A take-out robot stands on a floor pedestal, with all its arms reaching out to one side. Two columns carry it between a floor plate and a top plate.

- The plates are 580 × 280 mm, with 1000 mm between their faces. The columns stand 160 mm either side of the middle.
- Keep 100 mm either side of the middle free, for a spanner on the bolts under the top plate.
- The floor plate has a 30 mm vent under each column's centre.
- Load at the top of each column: 1.3 kN down, 540 N along the plates, and across them 760 N with a moment of 860 N m in the same direction.
- Across the plates, the top may lean 0.5 mm at most.
- The stand is lifted by a small hoist, so weight counts.
- Indoors, dry. 600 a year.

Stiffness decides this, not strength. The big load acts across the plates, so I turn the deep side of a rectangular tube that way: 100 × 200 mm with a 4 mm wall, I = 12.0 × 10⁶ mm⁴ with its rounded corners. The 760 N bends the top 0.10 mm and the 860 N m another 0.17 mm, 0.27 mm in all. A 100 mm square tube with the same wall has less than a fifth of that stiffness and would lean about 1.4 mm.

At the foot the moment is 860 + 760 = 1620 N m, which gives 14 MPa, so S235 is ample and welds easily. The 4 mm wall keeps a column to about 18 kg. Its inner face is 110 mm from the middle, clear of the spanner.

It is stock tube, sawn square at both ends to 1000 mm and welded to the plates. It has no holes of its own, as the floor plate's vent serves it.

The model, in FreeCAD:

```python
"""Column."""

import FreeCAD as App
import Part
from FreeCAD import Vector

COLUMN_L = 100
COLUMN_W = 200
COLUMN_H = 1000
COLUMN_WALL = 4


def rounded_bar(width, height, length, radius):
    """A bar along Z, centred on the axis, with its long edges rounded."""
    bar = Part.makeBox(width, height, length, Vector(-width / 2, -height / 2, 0))
    edges = [e for e in bar.Edges if abs(e.CenterOfMass.z - length / 2) < 1e-6]
    return bar.makeFillet(radius, edges)


def tube(width, height, length, wall):
    outer = rounded_bar(width, height, length, 2 * wall)
    inner = rounded_bar(width - 2 * wall, height - 2 * wall, length, wall)
    return outer.cut(inner)


column = tube(COLUMN_L, COLUMN_W, COLUMN_H, COLUMN_WALL)

result = column
Part.show(result)
```
